When a lineman swings a fuse holder shut from the ground, its top end rarely arrives on centre. This part guides it in, and gives a portable load-break tool something to hang on.

- It is fixed at the middle of its back to a vertical steel tab, 16 mm wide and 5 mm thick, from behind. Above the tab the bar widens to 35 mm, so the ends must come forward below that.
- The holder's round ferrule is 33 mm across. Closed, its axis stands 46 mm in front of the centreline of this part's back, and it must be free there.
- It must gather a ferrule that comes 12 mm off centre to either side.
- The tool pulls down with 150 N, possibly on one side only, about 48 mm in front of the back, and must not slip off forwards.
- Open weather; 6,000 a year.

A single bent rod gives both guides and both hooks without a joint. The one-sided tool load sets its thickness: 150 N at 48 mm is 7.2 Nm, which, taken as pure bending, is 144 MPa in 8 mm round S235. A 6 mm rod would see about 340 MPa and bend.

The back is straight for 16 mm across the tab, then turns forward on 12 mm centreline radii, an inside radius of one rod diameter. The legs open by 10° each. Beside the seated ferrule they leave over 5 mm a side, and at the front they are wide enough to gather it when it comes in 12 mm off centre.

Each leg ends in a horn turned up through 110° on a 15 mm radius and flared 15° outward. The horns lean back over the legs, so the tool can't slide off, and their flare widens the entry. The tips are chamfered by 1 mm. The rod is welded to the tab, then galvanised.

CAD program (CadQuery, mm):

```python
"""Hook rod."""

from math import cos, radians, sin
import cadquery as cq

EDGE = 1
HOOK_D = 8
HOOK_SPAN = 40
HOOK_R = 12
HOOK_LEG = 39
HORN_R, HORN_BEND, HORN_L = 15, 110, 13
HOOK_SPLAY, HORN_FLARE = 10, 15  # the legs open to gather a ferrule that comes 14 mm off centre


def at(frame, x=0, y=0, z=0):
    return cq.Vector(*(frame * cq.Location((x, y, z))).toTuple()[0])


def polar(length, angle, start=(0, 0)):
    return start[0] + length * cos(radians(angle)), start[1] + length * sin(radians(angle))


HOOK_CORNER = cq.Location((HOOK_R, 0, HOOK_SPAN / 2 - HOOK_R), (0, 1, 0), -HOOK_SPLAY) * cq.Location((0, 0, HOOK_R))
HORN_ROOT = HOOK_CORNER * cq.Location((HOOK_LEG, 0, 0), (1, 0, 0), HORN_FLARE)


def hook_line():
    """From the middle of the back to the tip of one horn."""
    heel = polar(HORN_R, HORN_BEND - 90, (0, HORN_R))
    start = cq.Vector(0, 0, 0)
    back_end = cq.Vector(0, 0, HOOK_SPAN / 2 - HOOK_R)
    corner_end = at(HOOK_CORNER)
    leg_end = at(HORN_ROOT)
    bend_end = at(HORN_ROOT, *heel)
    tip = at(HORN_ROOT, *polar(HORN_L, HORN_BEND, heel))

    back = cq.Edge.makeLine(start, back_end)
    corner = cq.Edge.makeTangentArc(back_end, back_end - start, corner_end)
    leg = cq.Edge.makeLine(corner_end, leg_end)
    bend = cq.Edge.makeTangentArc(leg_end, leg_end - corner_end, bend_end)
    horn = cq.Edge.makeLine(bend_end, tip)
    return cq.Wire.assembleEdges([back, corner, leg, bend, horn])


hook = (
    cq.Workplane("XY")
    .circle(HOOK_D / 2)
    .sweep(hook_line())
    .faces(">Y")
    .edges()
    .chamfer(EDGE)
)

result = hook.mirror("XY", union=True)
```
